- One sheet of the wound core in a 24-coil, three-phase motor whose rotor turns outside it.
- The core is a stack of such sheets, 15.05 ± 0.2 mm high; 129,000 sheets a year.
- Datum: the motor axis.
- Inside: a support tube of 24.92 mm diameter with a flat 12.06 mm from the axis. The flat sets the core's angle and takes 0.42 N m.
- Outside: 28 magnets, 3.8 mm wide, turn on a 43.8 mm bore. A running gap of 0.4 mm is wanted.
- Each tooth carries 52 turns of wire, 0.25 mm over the enamel, wound in place over 0.2 mm of insulation.
- Screw tips sweep out to 14 mm from the axis above the core; the winding must stay at least 0.5 mm outside them.
- The field alternates at up to 154 Hz. Housing temperature is -10 to 80 °C.

At 129,000 sheets a year a progressive die is justified. The strip is M270-35A electrical steel, 0.35 mm thick, which limits eddy losses at 154 Hz. It comes with a self-bonding varnish, so the stack needs no rivets.

The 43 mm outside diameter leaves the 0.4 mm gap. The 25 mm bore has a flat 12.1 mm from the axis to match the tube.

Slots start about 14.3 mm from the axis, so that with insulation and corner radii the winding can begin at 14.7 mm, clear of the screws. This leaves a yoke of about 1.8 mm. A tooth's flux splits two ways and needs only half the tooth's width there, so the yoke has magnetic room to spare.

Teeth are 1.6 mm wide, which leaves the rest of each slot for copper. Their shoes widen to 4.1 mm to collect flux and hold the coil, and leave openings of about 1.4 mm, at the narrowest, for the wire. Inner slot corners have radii of 0.2 to 0.4 mm.

CAD program (build123d, mm):

```python
"""Lamination."""

from math import cos, radians, sin
from build123d import *

STATOR_D, STATOR_BORE = 43, 25
SHEET_T = 0.35
TEETH = 24
TOOTH_PITCH = 360 / TEETH
TOOTH_W, SHOE_W = 1.6, 4.1
TOOTH_ROOT, TOOTH_NECK, SHOE_BACK = 14.3, 20.4, 20.85  # along the tooth, from the axis
ROOT_R, NECK_R, SHOE_R = 0.4, 0.3, 0.2
KEY_FLAT = 12.1  # from the axis; takes the stator's torque


def turned(x, y, angle):
    a = radians(angle)
    return x * cos(a) - y * sin(a), x * sin(a) + y * cos(a)


def slot_corners():
    """(x, y, radius) round the slot that follows the tooth on +X; its mouth runs out past the rim."""
    flank = [(STATOR_D / 2 + 0.5, SHOE_W / 2, 0), (SHOE_BACK, SHOE_W / 2, SHOE_R),
             (TOOTH_NECK, TOOTH_W / 2, NECK_R), (TOOTH_ROOT, TOOTH_W / 2, ROOT_R)]
    return flank + [(*turned(x, -y, TOOTH_PITCH), r) for x, y, r in reversed(flank)]


def slot_sketch():
    with BuildSketch() as slot:
        Polygon([(x, y) for x, y, _ in reversed(slot_corners())], align=None)
        for x, y, r in slot_corners():
            if r:
                fillet(slot.vertices().sort_by_distance((x, y))[0], r)
    return slot.sketch


slot = slot_sketch()
with BuildPart() as sheet:
    with BuildSketch():
        Circle(STATOR_D / 2)
        with PolarLocations(0, TEETH):
            add(slot, mode=Mode.SUBTRACT)
    extrude(amount=SHEET_T)
    with BuildSketch():
        Circle(STATOR_BORE / 2)
        with Locations((0, KEY_FLAT)):
            Rectangle(STATOR_BORE, STATOR_BORE, align=(Align.CENTER, Align.MIN), mode=Mode.SUBTRACT)
    extrude(amount=SHEET_T, mode=Mode.SUBTRACT)

result = sheet.part
```
